- One of two blades on a drone's upper rotor, turning clockwise seen from above, up to 7,000 rpm.
- Lift: 2.5 N a blade at most on average over a turn; the rocking raises it to about 5 N once a turn. Hover, at about 5,200 rpm, should take little power.
- Datum: spin axis at x = 0; the pitch axis runs along x, z up.
- Held in a fork 7 wide and 6 high, with a 2.5 gap, from x = 10.45 to 18.5. An M2 screw passes at x = 15, y = 1.1.
- The fork rocks 10° each way once a turn, driven by a weak actuator, so the blade should help it and not resist.
- Posts stand at 137 radius. Guard rods pass 12.4 above the pitch axis.
- Blades of the opposite hand are on the same bench and must not be confused with it.
- 400 a year; workshops replace them with hand tools.

Blades must match in weight and shape, and get replaced, so they are injection moulded in PA6 with 30% glass.

The tip is at 130 mm along x, about 6 mm inside the posts. The angle falls from 21° to 8° outward, and the chord is widest, 27.5 mm, at 40 mm radius. Sweeping the blade back by 6° puts the lift behind the pitch axis, where it helps the actuator against the inertia.

The neck is 4 mm thick and the tip 1 mm: stiff where bending is greatest, light where speed is. Flutter still needs a spin test.

A blade of about 5.2 g, centred at 57 mm, pulls 160 N. Beside the screw hole the root has (9 − 2.1) × 2.45 = 17 mm², so the pull's stress there is 9.5 MPa. Lift loads the root more. At the fork's mouth, 5 N at three quarters of the radius has a lever of 79 mm, and the section modulus is 9 × 2.45² / 6 = 9 mm³: 44 MPa, or 51 MPa with the pull. Moist PA6 with 30% glass breaks at about 100 MPa, so the root bears the peak, but it comes over a hundred times a second. The spin test must therefore also run long enough, with the fork rocking at 7,000 rpm, to show whether the root tires. Two lips embrace the fork and fix the sweep. The root stops 0.7 mm short of the fork's floor, which leaves room for a gate mark. One pip marks the top face and the hand.

The model, in FreeCAD:

```python
"""Upper blade."""

from math import cos, radians, sin, sqrt, tan
import FreeCAD as App
import Part
from FreeCAD import Vector

HUB_L = 14.6
FLANGE_T = 0.6
BOLT_HOLE = 2.1
BUSH_L = 2.5
YOKE_L = HUB_L + 2 * (FLANGE_T + BUSH_L) + 0.1
GRIP_END = 18.5
GRIP_W = 7
BOLT_X, BOLT_Y = 15, 1.1  # the screw lies in the line of the swept blade's pull
GATE_ROOM = 0.7  # between the root's end and the yoke, for a gate mark that stands up to 0.5 proud
ROOT_START, ROOT_END, ROOT_W, ROOT_T, BLADE_LAND = YOKE_L / 2 + GATE_ROOM, 21, 9, 2.45, 0.8
LIP_START, LIP_H, LIP_PLAY = 12.2, 1, 0.05  # two lips embrace the fork and fix the blade's sweep
PIP_X = 19.8
PIP_D = 1.2
PIP_H = 0.8
PIP_STEP = 2.4
UPPER_PIPS = 1
BLADE_SWEEP = 6  # degrees back: lift acts behind the pitch axis and offsets the rocking yoke's inertia at every speed
BLADE_ROWS = [  # radius, leading edge, trailing edge, angle, thickness, camber, rise above the pitch axis
    (19, 4.2, 4.2, 0, 2.4, 0, 0), (24, 4.8, 5.2, 10, 4, 0.1, 0.2), (31, 8, 12, 21, 3.6, 0.6, 0.8), (40, 10.5, 17, 21, 3, 1.1, 1.7),
    (55, 11, 16, 16.5, 2.2, 1.1, 1.3), (75, 10, 13, 13, 1.6, 0.9, 1), (98, 8, 9.5, 10, 1.3, 0.7, 0.8), (116, 6, 6.8, 8.5, 1.1, 0.4, 0.8),
    (125, 4.2, 4.8, 8, 1, 0.2, 0.8), (130, 1.5, 2, 8, 1, 0.1, 0.8)]
SIDES = (1, -1)


def block(x, y, z):
    """A box between the limits x, y and z."""
    return Part.makeBox(*(abs(v[1] - v[0]) for v in (x, y, z)), Vector(min(x), min(y), min(z)))


def blade_line(row, hand, face):
    """Points from the leading to the trailing edge of one row: its upper face (1), mean line (0) or lower face (-1)."""
    radius, lead, trail, angle, thick, camber, rise = row
    points, back = [], (radius - BLADE_ROWS[0][0]) * tan(radians(BLADE_SWEEP))
    for s in (0, 0.02, 0.08, 0.2, 0.35, 0.55, 0.78, 1):
        along = lead - s * (lead + trail)
        depth = BLADE_LAND + (thick - BLADE_LAND) * 2.6 * sqrt(s) * (1 - s)
        points.append(Vector(radius, hand * (along * cos(radians(angle)) - back), rise + along * sin(radians(angle)) + 4 * camber * s * (1 - s) + face * depth / 2))
    return points


def spline(points):
    """A smooth edge through the points."""
    curve = Part.BSplineCurve()
    curve.interpolate(points)
    return curve.toShape()


hand = -1
pips = UPPER_PIPS

sections = []
for row in BLADE_ROWS:
    top, under = (blade_line(row, hand, face) for face in SIDES)
    edges = [spline(top), Part.LineSegment(top[-1], under[-1]).toShape(), spline(under[::-1]), Part.LineSegment(under[0], top[0]).toShape()]
    sections.append(Part.Wire(edges))
blade = Part.makeLoft(sections, True, False, False, 8)  # solid, smooth, open, degree up to 8

root = block((ROOT_START, ROOT_END), (-ROOT_W / 2, ROOT_W / 2), (-ROOT_T / 2, ROOT_T / 2))
root = root.makeFillet(1, [e for e in root.Edges if e.BoundBox.ZLength > ROOT_T / 2])

details = []
for s in SIDES:
    details.append(block((LIP_START, GRIP_END), (s * (GRIP_W + LIP_PLAY) / 2, s * ROOT_W / 2), (0, ROOT_T / 2 + LIP_H)))
for i in range(pips):
    details.append(Part.makeCylinder(PIP_D / 2, ROOT_T / 2 + PIP_H, Vector(PIP_X, (i - (pips - 1) / 2) * PIP_STEP, 0)))

part = blade.fuse(root).removeSplitter()
part = part.multiFuse(details).removeSplitter()
part = part.cut(Part.makeCylinder(BOLT_HOLE / 2, 20, Vector(BOLT_X, -hand * BOLT_Y, -10)))

result = part
Part.show(result)
```
